- Job: the swinging arm of a wheelchair's powered leg rest. Everything that carries the legs hangs from it.
- Datum: hinge axis; x runs toward the foot along the arm's middle line.
- A 19 mm hinge tube crosses at x = 0 and is welded in.
- Two 14 mm pivot bars cross at x = 176.5 and 377. They are pressed in and need a long seat.
- Two 4 mm lugs are welded to the back, 13 to 17 mm either side of the middle, from x = 334 to 376.
- Load: a push rod gives 4,000 N on a pin in the lugs, 56 mm behind the middle line, nearly parallel to the arm. The bars bring up to 6.5 kN, nearly along the arm.
- Room: the arm swings 81 degrees, and fixed plates reach to 17.8 mm from the hinge axis. In front, a trough floor starts 13.4 mm from the middle line at x = 20 and falls away.
- Splash water; 2,000 a year, at low cost.

The pressed bars settle the form. In a tube they would grip two thin walls, or need welded sleeves. A solid bar gives each a seat over its full width for no more than a cross bore, so I saw it from S235 flat bar.

It is 35 mm wide, so the lugs' outer faces, 34 mm apart, stand on it. It is 25 mm deep: that leaves 3 mm of steel on each side of the hinge tube, and 0.9 mm to the trough floor.

The rod's offset bends it with 4,000 × 56 = 224 N m. The full section of 3,646 mm³ sees 61 MPa; at a 14 mm bore the same moment would give 75 MPa.

The bar runs from 15 mm behind the hinge to x = 389, which leaves 5 mm beyond the last bore. A square nose would sweep a radius of 19.5 mm and hit the fixed plates. Chamfers of 6 mm bring that to 16.3 mm.

The model, in FreeCAD:

```python
"""Beam. The hinge axis is z. The foot lies toward -x, so the brief's x = 377 is -377 here; y points to the back."""

import FreeCAD as App
import Part
from FreeCAD import Vector

SIDES = (-1, 1)
FULCRUM = (-176.5, 0)
FOOT_PIVOT = (-377, 0)
BEAM_W, BEAM_H, BEAM_R, BEAM_NOSE, BEAM_FOOT, NOSE_CHAMFER = 35, 25, 1, 15, -389, 6
HINGE_TUBE_D = 19
BAR_D = 14
OVERCUT = 1


def bore(d, centre=(0, 0)):
    return Part.makeCylinder(d / 2, 2 * BEAM_W, Vector(*centre, -BEAM_W))


def nose_corner(side):
    """A wedge that cuts one nose chamfer, reaching past the beam by OVERCUT."""
    x, y = BEAM_NOSE + OVERCUT, BEAM_H / 2 + OVERCUT
    leg = NOSE_CHAMFER + 2 * OVERCUT
    points = [
        Vector(x, side * y, -BEAM_W),
        Vector(x - leg, side * y, -BEAM_W),
        Vector(x, side * (y - leg), -BEAM_W),
    ]
    return Part.Face(Part.makePolygon(points + points[:1])).extrude(Vector(0, 0, 2 * BEAM_W))


beam = Part.makeBox(BEAM_NOSE - BEAM_FOOT, BEAM_H, BEAM_W, Vector(BEAM_FOOT, -BEAM_H / 2, -BEAM_W / 2))
long_edges = [e for e in beam.Edges if e.BoundBox.XLength > 1]
beam = beam.makeFillet(BEAM_R, long_edges)

for side in SIDES:
    beam = beam.cut(nose_corner(side))
for hole in (bore(HINGE_TUBE_D), bore(BAR_D, FULCRUM), bore(BAR_D, FOOT_PIVOT)):
    beam = beam.cut(hole)

result = beam
Part.show(result)
```
